Under a solvent bench, two of the three drain valves each need a pipe to a common header. One design serves both, turned half round.

- Datum: the pipe stop in the valve's lower end, on its vertical axis.
- Valve: a compression end for 19.05 mm tube, whose nut covers the first 24 mm of pipe.
- Header: a tee with a level socket that faces the valve's side, 19.25 mm in bore and 11 mm deep. The socket's stop is 189 mm to the side and 80 mm below the datum. The pipe is welded in.
- Liquid runs by gravity, at up to 0.06 bar, and the run between the two ends should fall.
- A drip pan's rim lies 64 mm below the socket's axis.
- The pipe is part of the tanks' earth path.
- Acetone, isopropanol and NMP, 15 to 35 °C.
- Yearly quantity: 80.

A single bent tube has no joints between valve and header, so there is nothing more to leak, and as bare metal it carries the earth connection. It is 316L, 19.05 mm outside with a 1.6 mm wall, to suit the valve's ferrule and the tee's socket.

Both bends lie in one plane, with a 40 mm centre-line radius, about twice the diameter. The first turns 85 degrees instead of 90, so the long run falls at 5 degrees towards the header. The second turns the last 5 degrees, because the tee's socket is level. Only the end piece, about 48 mm long, has no fall of its own.

The ends are kept straight where they are gripped or welded. At the valve 31 mm is straight, 7 mm more than the nut covers, so the ferrule closes on round tube. At the tee, 11 mm enters the socket and 37 mm of straight pipe remains outside, which gives the torch room around the joint.

The part in CadQuery (millimetres):

```python
"""Branch pipe."""

from math import cos, radians, sin, tan
import cadquery as cq

BATH_AT = (-345, 450)
SINK_AT = (385, 440)
SLOPE = radians(5)
FALL = tan(SLOPE)
DRAIN_XS = (BATH_AT[0], (BATH_AT[0] + SINK_AT[0]) / 2, SINK_AT[0])
PIPE_D = 19.05
PIPE_WALL = 1.6
PIPE_R = 40
PIPE_END = 50
TEE_SEAT = 22
SPOOL_L = 58
SWING = 77
VALVE_XS = [x + s * SWING for x, s in zip(DRAIN_XS, (1, 1, -1))]
OUTLET_X = DRAIN_XS[1] - SWING
BRANCH_X, BRANCH_DROP = OUTLET_X - VALVE_XS[0] - TEE_SEAT, SPOOL_L + TEE_SEAT
BRANCH_LINE = [(0, 0), (0, (BRANCH_X - PIPE_END) * FALL - BRANCH_DROP), (BRANCH_X - PIPE_END, -BRANCH_DROP), (BRANCH_X, -BRANCH_DROP)]
start, elbow, bend, end = BRANCH_LINE

# distance from each corner to the ends of its arc
elbow_t = PIPE_R * tan((radians(90) - SLOPE) / 2)
bend_t = PIPE_R * tan(SLOPE / 2)

path = (
    cq.Workplane("XZ")
    .moveTo(*start)
    .lineTo(elbow[0], elbow[1] + elbow_t)
    .tangentArcPoint(
        (elbow[0] + elbow_t * cos(SLOPE), elbow[1] - elbow_t * sin(SLOPE)),
        relative=False,
    )
    .lineTo(bend[0] - bend_t * cos(SLOPE), bend[1] + bend_t * sin(SLOPE))
    .tangentArcPoint((bend[0] + bend_t, bend[1]), relative=False)
    .lineTo(*end)
    .wire()
)

result = (
    cq.Workplane("XY")
    .circle(PIPE_D / 2)
    .circle(PIPE_D / 2 - PIPE_WALL)
    .sweep(path)
)
```
